Design the lid of a cleaning robot's dust bin. Datum: middle of the bin's front edge, at rim level; x across, y back, z up, in mm.
- Bin: 118 wide, 76 long, wall 2, with a lip 1.2 wide round its rim
- Foam gasket on the rim: 2 thick, to be held at 1.4. It is stuck to the lid, and also covers all behind y 64 from x −14.6 to the bin's side at x 59
- Two catches on the bin's sides: y 38, 12 long, outer faces x ±60.2, undersides z −10.8
- Folding handle, between x ±48, on 2 mm pins at y 38, z 5.7
- Filter: its top is level with the rim, its front face at y 58, x −12 to 56. The lid must push its top back against a foam seal
- Room: x ±62.8, and z 8.2 above.

The owner lifts the full bin, 0.3 kg, by the handle, so it hangs from the lid. It is opened by hand, over and over. 300,000 a year.

The load runs from handle to lid to bin, so the lid needs pin lugs on top and hooks at the sides. The lifted weight is 3 N, 1.5 on each hook. The squeezed gasket pushes harder: soft foam at about 0.01 N/mm² on some 1200 mm² of rim and 270 of the filter's top gives 15 N, 7.5 more on each hook. A barb's root of 7.2 x 2.3 mm bears these 9 N at under 0.6 N/mm² in shear.

The plate is 2 mm thick, at z 1.4, which sets the gasket's squeeze. At each side a leg 1.4 mm thick and 16 wide reaches down past the catch, and its barb hooks under by about 0.7 mm. The leg is thin enough to flex outward into the room beside it. A window above each barb lets the mould's steel reach the barb's upper face along the main pull.

The lugs stand just outside the handle and hold the pins in 1.98 mm bores, at the same y as the hooks, so the pull runs straight from one to the other. They end at z 7.9.

Low ribs inside the bin's front and rear walls place the lid. A third rib has a sloping face that wedges the filter's top back as the lid closes.

ABS moulds cleanly, and is tough enough for the legs if their roots are rounded. To pass the catch a leg bends out by 0.75 mm over a length of 12.2, which strains its root by about 1.5 x 1.4 x 0.75 / 12.2² = 1.1%. The window leaves only 3.2 mm of root on each side of it, and with a sharp inside corner between leg and plate, a leg opened over and over would be likely to crack there. That corner therefore has a radius of 0.4 mm; it still clears the bin's lip, by 1.4 - 0.4 = 1 mm.

The part in CadQuery (millimetres):

```python
"""Bin lid, at its place in the robot: the brief's datum is at (0, -5, 73.3) here, and the axes point the same way."""

import math
import cadquery as cq

SIDES = (1, -1)
DRAFT, RIB_DRAFT = 1.0, 0.6
SHUT_OFF = 3.5                           # lean of an edge along which a mould's halves meet
PIN_SEAT = 1.98
BIN_X = 59
BIN_Y = (-5, 71)
Z_BIN_RIM = 73.3
BIN_WALL = 2
Z_CATCH = 62.5
Y_FILTER = (53, 63)


def drafted(x0, x1, y0, y1, z0, z1, draft=DRAFT):
    """The rectangle at z0, drawn to z1 and narrowing by the draft."""
    plane = cq.Plane(((x0 + x1) / 2, (y0 + y1) / 2, z0), (1, 0, 0), (0, 0, math.copysign(1, z1 - z0)))
    return cq.Workplane(plane).rect(abs(x1 - x0), abs(y1 - y0)).extrude(abs(z1 - z0), taper=draft)


Z_BIN_LID, HANDLE = Z_BIN_RIM + 1.4, (48, 33, 2.3)  # half its span, its pivot's y, and height over the lid
Z_HANDLE = Z_BIN_LID + BIN_WALL + HANDLE[2]
top, edge, y = Z_BIN_LID + BIN_WALL, BIN_X + 1.5, HANDLE[1]


def barb_window(s):
    """The room of the steel that forms the top of the lid's barbs."""
    z = Z_CATCH - 0.05

    def rising(x0, x1, y0, y1, draft):
        grow = (top - z) * math.tan(math.radians(draft))
        x0, x1 = sorted((x0, x1))
        return drafted(x0 - grow, x1 + grow, y0 - grow, y1 + grow, top, z, draft)

    return rising(s * (BIN_X + 0.3), s * (BIN_X + 3), y - 4, y + 4, SHUT_OFF).intersect(
        rising(0, s * (BIN_X + 1.45), *BIN_Y, RIB_DRAFT)
    )


def barb(s):
    return (
        cq.Workplane("XZ", origin=(0, y + 3.6, 0))
        .polyline([
            (s * (edge + 0.5), Z_CATCH - 0.05),
            (s * (edge - 1.05), Z_CATCH - 0.05),
            (s * (edge - 1.05), Z_CATCH - 0.7),
            (s * (edge + 0.5), Z_CATCH - 2.9),
        ])
        .close()
        .extrude(7.2)
    )


def root(s, x):
    """The rounding, radius 0.4, between the plate and an upright face at x"""
    return (
        cq.Workplane("XZ", origin=(0, y + 9, 0))
        .moveTo(s * (x - 0.4), Z_BIN_LID)
        .threePointArc((s * (x - 0.12), Z_BIN_LID - 0.12), (s * x, Z_BIN_LID - 0.4))
        .lineTo(s * (x + 0.3), Z_BIN_LID - 0.4)
        .lineTo(s * (x + 0.3), Z_BIN_LID)
        .close()
        .extrude(18)
    )


lid = (
    cq.Workplane("XY", origin=(0, sum(BIN_Y) / 2, Z_BIN_LID))
    .rect(2 * (BIN_X + 1.2), BIN_Y[1] - BIN_Y[0] + 2.4)
    .extrude(BIN_WALL)
    .edges("|Z")
    .fillet(4 + 1.2)
    .union(drafted(-edge - 1.4, edge + 1.4, y - 8, y + 8, Z_BIN_LID, top, 0))
)
for s in SIDES:
    lid = (
        lid.union(drafted(s * edge, s * (edge + 1.4), y - 8, y + 8, Z_BIN_LID, Z_CATCH - 3, RIB_DRAFT))
        .union(drafted(s * (edge - 0.2), s * (edge + 0.5), y - 5.3, y + 5.3, Z_BIN_LID, Z_CATCH - 0.1, RIB_DRAFT))
        .union(barb(s))
    )
    # The legs bend at their roots whenever the lid is opened, so leg and window's edge are both rounded there; 0.01 sinks the rounding into the drafted face
    for x, w in ((edge, 8), (edge - 0.2, 5.3)):
        lid = lid.union(
            root(s, x + 0.01).intersect(
                drafted(s * (x - 1), s * (x + 1), y - w, y + w, Z_BIN_LID, Z_BIN_LID - 1, RIB_DRAFT)
            )
        )
    lid = lid.cut(barb_window(s))

v = BIN_Y[0] + BIN_WALL + 0.2
lid = lid.union(drafted(-40, 40, v, v + 1.4, Z_BIN_LID, Z_BIN_RIM - 2)).union(
    drafted(-52, -20, BIN_Y[1] - BIN_WALL - 1.6, BIN_Y[1] - BIN_WALL - 0.2, Z_BIN_LID, Z_BIN_RIM - 2)
)

front = Y_FILTER[0]  # this rib draws the filter's top back on its seal
filter_rib = (
    cq.Workplane("YZ")
    .polyline([
        (front - 1.8, Z_BIN_LID),
        (front - 1.7, Z_BIN_RIM - 3.5),
        (front - 0.8, Z_BIN_RIM - 3.5),
        (front - 0.03, Z_BIN_RIM - 1.5),
        (front, Z_BIN_LID),
    ])
    .close()
    .extrude(44)
    .intersect(drafted(0, 44, front - 3, front + 1, Z_BIN_LID, Z_BIN_RIM - 4))
)
lid = lid.union(filter_rib)

for s in SIDES:
    x = s * (HANDLE[0] + 2.3)
    bore = (
        cq.Workplane("YZ", origin=(s * (HANDLE[0] - 6), y, Z_HANDLE))
        .circle(PIN_SEAT / 2)
        .extrude(s * 11)
    )
    lid = lid.union(drafted(x - 2, x + 2, y - 2.5, y + 2.5, top, Z_HANDLE + 2.2)).cut(bore)

result = lid
```
